Two upright rails, 6 mm thick and 179 mm apart face to face, hold the wheels of a crawler's track. The inner one is bolted to the hull; the outer one hangs from cross beams. One design serves every place.

- Each end is held by two M8 bolts through the rail, 13 mm above and below the beam's middle line. They enter the beam by up to 15 mm.
- The outer rail can load one beam's end with 340 N, upwards.
- In the front places an M10 tensioning screw runs fore and aft through the beam's centre and pushes back on it with 825 N.
- The machine has a mass limit, so spare metal should go.
- Outdoors, wet and muddy.

Yearly need: 80.

The upward load sets the height. 340 N at 179 mm makes 61 N m, which the two bolts take as a couple: 61 / 0.026 = 2.3 kN each, little for M8. A beam 44 mm high leaves 5 mm of metal outside each thread. The threads are 21 mm deep.

The tensioning screw sets the thickness. At 20 mm the M10 thread has two diameters of length, good for aluminium.

Between centre and ends the middle of the section does little, so two slots of 52 x 26 mm go through it. They save about 130 g of 425. Bars 9 mm high remain above and below. There the screw's push makes 412 x 63.5 = 26,200 N mm on 1,200 mm³, or 22 MPa.

6061-T6 bar, milled and anodised, suits this. The centre thread is cut in every beam, so that there is only one piece to stock.

The part in CadQuery (millimetres):

```python
"""Cross beam, about its middle: x runs from rail to rail, y is up, and z runs fore and aft."""

import cadquery as cq

TUB_HALF = 215
RAIL_THICK, RAIL_OUTER = 6, 400
RAIL_INNER = TUB_HALF + RAIL_THICK  # the two faces that look at the track
BEAM_THICK = 20
BEAM_HIGH = 44
BEAM_BOLT = 13
BEAM_TAP = 21
BEAM_WINDOW = (52, 26, 78)


def across(x):
    """The plane square to the beam's length at x; its own axes are y and z."""
    return cq.Workplane("YZ", origin=(x, 0, 0))


BEAM_LONG = RAIL_OUTER - RAIL_INNER

beam = (
    cq.Workplane("XY")
    .rect(BEAM_LONG, BEAM_HIGH)
    .circle(10 / 2)
    .rarray(BEAM_WINDOW[2], 1, 2, 1)
    .slot2D(*BEAM_WINDOW[:2])
    .extrude(BEAM_THICK / 2, both=True)
)
for end in (-1, 1):
    beam = beam.cut(
        across(end * BEAM_LONG / 2)
        .pushPoints([(-BEAM_BOLT, 0), (BEAM_BOLT, 0)])
        .circle(8 / 2)
        .extrude(-end * BEAM_TAP)
    )

result = beam
```
